This disc joins a hollow shaft to a robot's wrist and closes the vacuum at the top. Take its underside as datum.

Above is a flat robot plate, 55 mm across, with four M4 threads 9 mm deep on a 46 mm circle. The screws are M4x10 with heads 7 mm wide and 2.8 mm high, driven from below; they must be able to sit loose in the disc. The plate may be up to 8 mm above the datum.

The shaft ends 1.3 mm below the datum. It has a 20 mm pocket, 5.3 mm deep with a 20.9 mm mouth, and under that a 4.5 mm web with four 4.3 mm holes on an 11 mm circle. A bearing's inner ring, 27 mm outside, ends flush with the shaft and must be held down. The still housing begins 0.5 mm below the datum, outside 30.3 mm.

Reversing loads reach 38 Nm of tilt, with 275 N of pull and 5 Nm of torque. 300 a year.

The tilt has to cross from a 27 mm boss to screws on 46 mm through a thin plate, so I choose 7075 rather than a softer aluminium. The disc is turned from bar in two set-ups, milled, tapped and anodised.

It is 6.5 mm thick. Counterbores of 7.4 mm, 4.2 mm deep, swallow the screw heads and leave 2.3 mm under them; the screws then stand 7.7 mm into the plate. Tightened to 2 Nm each holds about 2.5 kN, against 0.8 kN from the tilt.

The boss seats on the shaft's end and stops the inner ring, with a 1.2 mm radius at its root. Below it a 19.96 mm hub centres in the pocket and carries an O-ring groove. The hub ends 0.3 mm short of the web, so only the boss seats.

Four M4 threads, 8.4 mm deep, take screws from below. They are blind, with 2.6 mm left above the drill points, so they can't leak. Four curved pockets between the counterbores save weight.

The part in CadQuery (millimetres):

```python
"""Top disc. Origin in the middle of the underside; the hub points down."""

import math
import cadquery as cq

BODY_D = 55
RIM_CHAMFER = 0.6
EDGE = 0.3
LEAD_IN = 0.5
DRILL_POINT = 140
GROOVE_W, GROOVE_DEPTH = 2, 1.2  # 20% squeeze
BEARING_INNER_D = 27
TOP_DISC_T = 6.5
BOLT_CIRCLE, SCREWS, SCREW_HOLE = 46, 4, 4.5
SCREW_D, SCREW_PITCH, SCREW_L, SCREW_OUT = 4, 0.7, 10, 7.7
HEAD_BORE, HEAD_DEPTH = 7.4, TOP_DISC_T + SCREW_OUT - SCREW_L
POCKET_W, POCKET_ARC, POCKET_DEPTH = 6, 45, HEAD_DEPTH  # lightening, between the screws
BOSS_D, BOSS_H, BOSS_ROOT = BEARING_INNER_D, 1.3, 1.2  # seats on the shaft's end and stops the upper inner ring
PILOT_D, PILOT_PLAY = 20, 0.04
HUB_D = PILOT_D - PILOT_PLAY
HUB_L, HUB_ROOT, HUB_GROOVE_AT = 5, 0.4, 1.4  # under the boss
CENTRE_CIRCLE = 11
CENTRE_TAP_DEPTH, CENTRE_DRILL_DEPTH = 8.4, 9.6


def drill_point(d):
    return d / 2 / math.tan(math.radians(DRILL_POINT / 2))


def polar(r, angle):
    """The point at a radius and an angle in degrees."""
    return r * math.cos(math.radians(angle)), r * math.sin(math.radians(angle))


HUB_END = BOSS_H + HUB_L
HUB_GROOVE_D = PILOT_D - 2 * GROOVE_DEPTH
HUB_GROOVE_TOP = -BOSS_H - HUB_GROOVE_AT
CENTRE_DRILL = SCREW_D - SCREW_PITCH
POCKET_START = (360 / SCREWS - POCKET_ARC) / 2
POCKET_END = POCKET_START + POCKET_ARC
POCKET_MIDDLE = POCKET_START + POCKET_ARC / 2
POCKET_INNER = (BOLT_CIRCLE - POCKET_W) / 2
POCKET_OUTER = (BOLT_CIRCLE + POCKET_W) / 2

# hub, boss and body, from the bottom up
disc = (
    cq.Workplane("XZ")
    .moveTo(0, -HUB_END)
    .lineTo(HUB_D / 2 - LEAD_IN, -HUB_END)
    .lineTo(HUB_D / 2, -HUB_END + LEAD_IN)
    .lineTo(HUB_D / 2, HUB_GROOVE_TOP - GROOVE_W)
    .lineTo(HUB_GROOVE_D / 2, HUB_GROOVE_TOP - GROOVE_W)
    .lineTo(HUB_GROOVE_D / 2, HUB_GROOVE_TOP)
    .lineTo(HUB_D / 2, HUB_GROOVE_TOP)
    .lineTo(HUB_D / 2, -BOSS_H - HUB_ROOT)
    .tangentArcPoint((HUB_ROOT, HUB_ROOT))
    .lineTo(BOSS_D / 2, -BOSS_H)
    .lineTo(BOSS_D / 2, -BOSS_ROOT)
    .tangentArcPoint((BOSS_ROOT, BOSS_ROOT))
    .lineTo(BODY_D / 2 - EDGE, 0)
    .lineTo(BODY_D / 2, EDGE)
    .lineTo(BODY_D / 2, TOP_DISC_T - RIM_CHAMFER)
    .lineTo(BODY_D / 2 - RIM_CHAMFER, TOP_DISC_T)
    .lineTo(0, TOP_DISC_T)
    .close()
    .revolve(360, (0, 0, 0), (0, 1, 0))
)

# screw holes, with the heads sunk in the underside
underside = cq.Workplane(cq.Plane(origin=(0, 0, 0), xDir=(1, 0, 0), normal=(0, 0, -1)))
disc = (
    disc.copyWorkplane(underside)
    .polarArray(BOLT_CIRCLE / 2, 0, 360, SCREWS)
    .cboreHole(SCREW_HOLE, HEAD_BORE, HEAD_DEPTH)
)

pocket = (
    cq.Workplane("XY")
    .moveTo(*polar(POCKET_OUTER, POCKET_START))
    .threePointArc(polar(POCKET_OUTER, POCKET_MIDDLE), polar(POCKET_OUTER, POCKET_END))
    .tangentArcPoint(polar(POCKET_INNER, POCKET_END), relative=False)
    .threePointArc(polar(POCKET_INNER, POCKET_MIDDLE), polar(POCKET_INNER, POCKET_START))
    .tangentArcPoint(polar(POCKET_OUTER, POCKET_START), relative=False)
    .close()
    .extrude(POCKET_DEPTH)
)

centre_screw = (
    cq.Workplane("XZ", origin=(CENTRE_CIRCLE / 2, 0, -HUB_END))
    .polyline([
        (0, 0),
        (SCREW_D / 2 + EDGE, 0),
        (SCREW_D / 2, EDGE),
        (SCREW_D / 2, CENTRE_TAP_DEPTH),
        (CENTRE_DRILL / 2, CENTRE_TAP_DEPTH),
        (CENTRE_DRILL / 2, CENTRE_DRILL_DEPTH),
        (0, CENTRE_DRILL_DEPTH + drill_point(CENTRE_DRILL)),
    ])
    .close()
    .revolve(360, (0, 0, 0), (0, 1, 0))
)

for i in range(SCREWS):
    turn = i * 360 / SCREWS
    disc = disc.cut(pocket.rotate((0, 0, 0), (0, 0, 1), turn))
    disc = disc.cut(centre_screw.rotate((0, 0, 0), (0, 0, 1), turn))

result = disc
```
